- Turns the lifting screw of a mower's cutter, in short runs at about 96 rpm, inside a dry chassis with no later greasing.
- Datum: supporting plate, z = 0, on the screw's axis.
- Pinion: 20 teeth, module 1, 20 degrees, 30 mm away, teeth from z = 3 to 8.6. The screw is to turn at half its speed. The pinion is only pressed onto its shaft and must not climb off.
- Screw: 8 mm shank; hexagon head 13 mm across flats and 5 mm high, underside at z = 6. It comes in from above.
- Thrust: up to 150 N down onto a steel washer, 16 mm across and 1.6 mm thick, on the plate.
- Torque: 0.3 N m.
- Room: up to z = 15.
- 30,000 a year.

Half the pinion's speed at 30 mm centres gives 40 teeth. At 0.3 N m the tooth force is 0.3 / 0.02 = 15 N, and the root sees about 15 / (6 × 1 × 0.39) = 6 MPa over a 6 mm face. That is light work for acetal, which also runs dry on steel and moulds with finished teeth.

The screw's head drops into a hexagonal pocket, so no key or pin is needed. A hub 13 mm across reaches down to the washer and takes the thrust, while the teeth stay 3 mm off the plate.

A gate mark on that bearing face would make the gear wobble. The gate therefore feeds a small pip at a radius of 11 mm, outside the washer, which runs in the air.

Above the teeth a thin rim reaches over the pinion's teeth with 0.4 mm to spare, and so keeps it on its shaft. Between hub and toothed rim the web is thinned to 3 mm for even cooling.

The part in CadQuery (millimetres):

```python
"""Height gear. Here z = 0 is the underside of its teeth, 3 mm above the plate's top; FRAME_Z (the plate's underside) and GEAR_Z (the teeth's) are heights above the lawn."""

import math
import cadquery as cq

DRAFT = 1
SLOPE = math.tan(math.radians(DRAFT))
WALL = 3
FRAME_Z = 185
GEAR_WASHER_T = 1.6
MODULE = 1
GEAR_TEETH = 40
GEAR_Z = 191
GEAR_W = 6
GEAR_GATE_R = 11


def post(x, y, root, tip, d, slope=SLOPE):
    """A round boss or core from the level root to the level tip, d across at its tip, with draft."""
    wide, h = d / 2 + slope * abs(tip - root), abs(tip - root)
    return cq.Workplane(obj=cq.Solid.makeCone(wide, d / 2, h, cq.Vector(x, y, root), cq.Vector(0, 0, tip - root)))


def turned(*corners):
    """A body of revolution about z from its section: corners (r, z)."""
    return cq.Workplane("XZ").polyline(corners).close().revolve(360, (0, 0, 0), (0, 1, 0))


def gear_outline(teeth, backlash=0.15):
    pitch, pressure = MODULE * teeth / 2, math.radians(20)
    base, root, tip = pitch * math.cos(pressure), pitch - 1.25 * MODULE, pitch + MODULE
    involute = lambda angle: math.tan(angle) - angle
    half = lambda r: (math.pi * MODULE / 2 - backlash) / (2 * pitch) + involute(pressure) - involute(math.acos(min(base / r, 1)))
    at = lambda r, angle: (r * math.cos(angle), r * math.sin(angle))
    radii = (root, pitch, tip)
    gear = cq.Workplane("XY").moveTo(*at(root, -half(root)))
    for k in range(teeth):
        a = 2 * math.pi * k / teeth
        rising, falling = [at(r, a - half(r)) for r in radii], [at(r, a + half(r)) for r in radii[::-1]]
        gear = gear.threePointArc(*rising[1:]).lineTo(*falling[0]).threePointArc(*falling[1:])
        if k < teeth - 1:
            gear = gear.lineTo(*at(root, a + 2 * math.pi / teeth - half(root)))
    return gear.close()


gear = gear_outline(GEAR_TEETH).extrude(GEAR_W)
gear = gear.cut(turned((10, 3), (16.2, 3), (16.4, GEAR_W), (9.8, GEAR_W)))
tip = MODULE * (GEAR_TEETH / 2 + 1)
gear = gear.union(turned((16.4, GEAR_W), (tip + 0.5, GEAR_W), (tip + 0.5, GEAR_W + 1.8), (16.5, GEAR_W + 1.8)))  # this rim keeps the pinion on its shaft
thrust = FRAME_Z + WALL + GEAR_WASHER_T - GEAR_Z
# the hub bears on the washer; the pip beside it takes the gate, and runs in the air
gear = gear.union(cq.Workplane("XY").circle(13 / 2).extrude(thrust)).union(post(0, GEAR_GATE_R, 0, thrust, 3, 5 * SLOPE))
gear = gear.cut(cq.Workplane("XY", origin=(0, 0, 3)).polygon(6, 2 * 13.15 / math.sqrt(3)).extrude(GEAR_W - 3))
gear = gear.cut(post(0, 0, 3, -WALL, 8.1))
gear = gear.cut(turned((6.7, 0), (7.7, 0), (7.6, 0.5), (6.8, 0.5)))

result = gear
```
